A vane motor swings 60° with up to 0.39 N m, and this part turns that into the stroke of two gripper fingers on opposite sides of the shaft. Each finger carries a 4 mm roller that must move from 7 to 11 mm from the axis along a fixed straight line, both together, and the part must also stop the stroke at each end against blows of up to 240 N; the shaft ends in four flats, 3.6 and 3.8 mm across and 2.2 mm long, with an M2.5 screw. Seen from above, the shaft turns anticlockwise to open the fingers, and with them closed the 3.6 mm pair of flats faces 60° anticlockwise from the fingers' line. It turns in a round pocket of 32 mm, the rollers enter from below at assembly, and the yearly need is 1,500.

A flat disc with two slots half a turn apart moves both fingers equally, and each slot pushes as well as pulls. The slots are plain arcs through radius 7, 9 and 11 mm, 30° apart. They are 4.12 mm wide, so a 4 mm roller touches one side at a time and can roll. Their round ends are the stops.

The disc is 31 mm across, which leaves 2.4 mm of rim outside the slots and 0.5 mm to the pocket. At 2.3 mm thick it stands 0.1 mm past the shaft's flats, so the screw clamps it.

The drive hole is broached 0.02 mm tight on the flats, because any play there would hammer at every reversal.

Slots need a hard skin, and stops need a tough core. So I take DC01 sheet, laser-cut with rough slots, mill it to size in one set-up, all but the drive hole, and case-harden it 0.4 mm deep to 58 HRC. Hardening can move a finished hole by as much as its 0.02 mm fit, and no broach cuts 58 HRC. So the drive hole is only drilled at first, stop-off paste keeps the carbon out of it and off both faces out to 7 mm diameter, and it is broached last, located from the slots. Chamfers of 0.3 mm underneath lead the rollers in.

The part in CadQuery (millimetres):

```python
"""Cam. Turns the vane's swing into the fingers' stroke. Origin: middle of its underside."""

import math
import cadquery as cq

LEAD = 0.3                      # lead-in chamfers
SWING = 60
VANE_CLOSED = -90 - SWING / 2   # turns the drive hole to the shaft's flats as they stand with the fingers closed; the fingers travel along x
TANG_AF, TANG_PRESS = (3.6, 3.8), 0.02              # four flats drive the cam, unequal so that it goes on in phase
PIN_CLOSED, STROKE = 7, 4       # each roller's distance from the axis when closed, and its travel
CAM_D = 31
CAM_T = 2.3
CAM_SLOT_W, CAM_HOLE_R = 4.12, 0.2


def polar(radius, angle):
    return radius * math.cos(math.radians(angle)), radius * math.sin(math.radians(angle))


CAM_TRACK = [polar(PIN_CLOSED + STROKE * k / 2, -SWING * k / 2) for k in range(3)]      # closed, half open, open


def cam_slots(width):
    """Two arc slots, half a turn apart, that rise by the stroke over the swing; their ends stop the vane."""
    points = [cq.Vector(x, y, 0) for x, y in CAM_TRACK]
    track = cq.Edge.makeThreePointArc(*points)
    center, radius = track.arcCenter(), track.radius()

    def side(offset):
        return [(center + (p - center) * ((radius + offset) / radius)).toTuple()[:2] for p in points]

    outer, inner = side(width / 2), side(-width / 2)
    slot = (
        cq.Workplane("XY")
        .moveTo(*outer[0])
        .threePointArc(outer[1], outer[2])
        .tangentArcPoint(inner[2], relative=False)
        .threePointArc(inner[1], inner[0])
        .tangentArcPoint(outer[0], relative=False)
        .close()
        .extrude(CAM_T)
    )
    return slot.union(slot.rotate((0, 0, 0), (0, 0, 1), 180))


CAM_HOLE = [size - TANG_PRESS for size in TANG_AF]

cam = cq.Workplane("XY").circle(CAM_D / 2).extrude(CAM_T).cut(cam_slots(CAM_SLOT_W))
# lead-ins for the rollers
cam = cam.faces("<Z").edges().filter(lambda e: e.radius() < CAM_D / 2 - LEAD).chamfer(LEAD)
# the drive hole is tight on the shaft's four flats
drive_hole = (
    cq.Workplane("XY")
    .rect(*CAM_HOLE)
    .extrude(CAM_T)
    .edges("|Z")
    .fillet(CAM_HOLE_R)
    .rotate((0, 0, 0), (0, 0, 1), VANE_CLOSED)
)

result = cam.cut(drive_hole)
```
